The back of a small helicopter's body needs a cover round fuel tank and boom. Datum: mast axis at ground level; x right, y forward, z up.

- Side panels and floor end at y = -183.5, outer faces x = ±79 and z = 164.
- Top cover: its lower edge slopes from z = 334 at y = -184 to 320 at y = -430. Its rear screw needs a footing at (0, -411, 337), leaning 10° aft.
- Four M3 standoffs end at x = ±68: (y, z) = (-225, 323) and (-192, 225).
- Tank: x = -50 to 6, y = -364 to -250, z = 210 to 314. Its level must be seen from the left.
- Boom: 20 mm, at x = 18, z = 260; it slides in from behind after this part is on.
- A 1.5 mm whip aerial starts at (18, -351, 223) and falls aft at 25°.
- Wind, fuel, oil. Ten a year.

Tank and boom set the room, and the air behind wants a taper. So the sides draw in from 158 mm at the panels to 90 mm at the stern, and the belly rises under the tank. Flat facets with 6 mm rounded edges make this easy to paint.

It also needs posts inside at several angles. Printed in PA12 they grow with the 2 mm shell, and ten a year need no mould.

Four posts bridge from the skin to the standoffs, so their screws do not pull the thin wall inward. A fifth stands above the rim for the cover's screw, tied to the stern wall by a small web. A 9 mm socket holds the aerial, which is glued in.

The boom's hole is 30 mm, 5 mm clear all round, so the tube never rubs. A window on the left shows the tank up to z = 312, 2 mm below its top. A lower window, ending at z = 272, would hide the top 42 mm of its 104 mm, and with them the level of a full tank. The window's two upper corners at z = 312 still leave 10 mm of wall below the rim.

The model, in FreeCAD:

```python
"""Rear fairing."""

import FreeCAD as App
import Part
from FreeCAD import Vector
from math import cos, tan

X, Y = Vector(1, 0, 0), Vector(0, 1, 0)
SIDES = (1, -1)
CLEAR = {2: 2.4, 2.5: 2.9, 3: 3.4, 4: 4.5, 5: 5.5, 6: 6.6}
PILOT = 2.3  # for 2.9 tapping screws in nylon
BOOM_X = 18
BOOM_Z = 260
BOOM_D = 20
FRAME_X = 36
PLATE_T = 2
FLOOR_Z = 166
STINGER_D = 1.5
STINGER_PATH, STINGER_BOSS = [(-351, 223, 0), (-640, 85, 900), (-925, 14, 5), (-931, 2, 0)], (4, 28)
BODY_X = 79
SEAM_Y = -184
STERN_Y = -430
STERN_X = 45
SHELL_T = 2
COVER_Y, COVER_Z, COVER_SLOPE, COVER_T = 52, 347, 3.2, 1.3
COVER_CROWN = [(22, -24, 57), (43, -92, 63), (41, -480, 15)]  # half width, from the front edge, over the seam
COVER_BOLTS = [(29, -102), (-29, -102), (0, -463)]
BELLY = [(-368, 203), (STERN_Y, 290)]
TANK_WINDOW = [(-288, 200, 5), (-364, 213, 5), (-378, 312, 10), (-322, 312, 16)]  # up to the level of a full tank
FAIRING_BOLTS = [(-225, 323), (-192, 225)]
FAIRING_POST_L = 30


def rod(at, along, d, length):
    return Part.makeCylinder(d / 2, length, at, along)


def blend(before, corner, after, radius):
    """Start, middle and end of the arc that rounds a corner."""
    way_in, way_out = (corner - before).normalize(), (after - corner).normalize()
    half = way_in.getAngle(way_out) / 2
    return [
        corner - way_in * (radius * tan(half)),
        corner + (way_out - way_in).normalize() * (radius * (1 / cos(half) - 1)),
        corner + way_out * (radius * tan(half)),
    ]


def outline(corners, x):
    """A face across X through corners (y, z, radius)."""
    points = [Vector(x, y, z) for y, z, _ in corners]
    blends = [
        blend(points[k - 1], points[k], points[(k + 1) % len(points)], corners[k][2])
        for k in range(len(points))
    ]
    edges = []
    for k, arc in enumerate(blends):
        edges.append(Part.LineSegment(blends[k - 1][-1], arc[0]).toShape())
        edges.append(Part.Arc(*arc).toShape())
    return Part.Face(Part.Wire(edges))


def fairing_x(y):
    return BODY_X + (STERN_X - BODY_X) * (y - SEAM_Y) / (STERN_Y - SEAM_Y)


def faceted(profile, inset, radius):
    """The convex body over the profile, its faces moved in by inset and its edges rounded."""
    side = [Vector(-100, y, z) for y, z in profile]
    front, back = profile[0][0] + 20, STERN_Y - 20
    plan = [
        Vector(-fairing_x(front), front, 0),
        Vector(-fairing_x(back), back, 0),
        Vector(fairing_x(back), back, 0),
        Vector(fairing_x(front), front, 0),
    ]
    side, plan = (
        Part.Face(Part.makePolygon(points + points[:1])).makeOffset2D(-(inset + radius))
        for points in (side, plan)
    )
    body = side.extrude(X * 200).common(plan.extrude(Vector(0, 0, 500))).Solids[0]
    return body.makeOffsetShape(radius, 1e-4)


COVER = App.Placement(Vector(0, COVER_Y, COVER_Z), App.Rotation(X, COVER_SLOPE))
DECK_UP = X.cross(Vector(*COVER_CROWN[1]) - Vector(*COVER_CROWN[2])).normalize()


def on_deck(x, y):
    """A point on the long top facet of the cover, in the cover's coordinates."""
    _, ridge_y, ridge_z = COVER_CROWN[1]
    return Vector(x, y, ridge_z - (y - ridge_y) * DECK_UP.y / DECK_UP.z)


def fairing_seat(side, y, z):
    """Where a screw's head lies on the fairing."""
    return Vector(side * round(fairing_x(y) + 0.7, 1), y, z)


ahead = SEAM_Y + 10
profile = [(ahead, FLOOR_Z - 4), *BELLY, (STERN_Y, 360), (ahead, 360)]
root, bend = [Vector(BOOM_X, y, z) for y, z, _ in STINGER_PATH[:2]]

fairing = faceted(profile, 0, 6).cut(faceted(profile, SHELL_T, 6 - SHELL_T))
fairing = fairing.cut(Part.makeBox(200, 50, 300, Vector(-100, SEAM_Y, 100)))
above = Part.makeBox(200, 600, 100, Vector(-100, -600, -0.5))
fairing = fairing.cut(above.transformed(COVER.toMatrix()))

for s in SIDES:
    for at in [fairing_seat(s, *bolt) for bolt in FAIRING_BOLTS]:
        depth = abs(at.x) - FRAME_X - PLATE_T - FAIRING_POST_L
        fairing = fairing.fuse(rod(at, X * -s, 8, depth))
        fairing = fairing.cut(rod(at, X * -s, CLEAR[3], depth))

fairing = fairing.cut(outline(TANK_WINDOW, -BODY_X).extrude(X * (BODY_X - 40)))
fairing = fairing.cut(rod(Vector(BOOM_X, STERN_Y, BOOM_Z), Y, BOOM_D + 10, 50))
fairing = fairing.fuse(Part.makeBox(12, 26, 7, Vector(-6, STERN_Y + 1, 311)))

# A post under the cover's rear screw
top = COVER.multVec(on_deck(*COVER_BOLTS[2]) - DECK_UP * COVER_T)
down = COVER.Rotation.multVec(DECK_UP) * -1
fairing = fairing.fuse(rod(top, down, 8, 22))
fairing = fairing.cut(rod(top, down, PILOT, 10))

along = (bend - root).normalize()
fairing = fairing.fuse(rod(root + along * STINGER_BOSS[0], along, 9, STINGER_BOSS[1]))
fairing = fairing.cut(rod(root, along, STINGER_D + 0.2, 40))

result = fairing.removeSplitter()
Part.show(result)
```
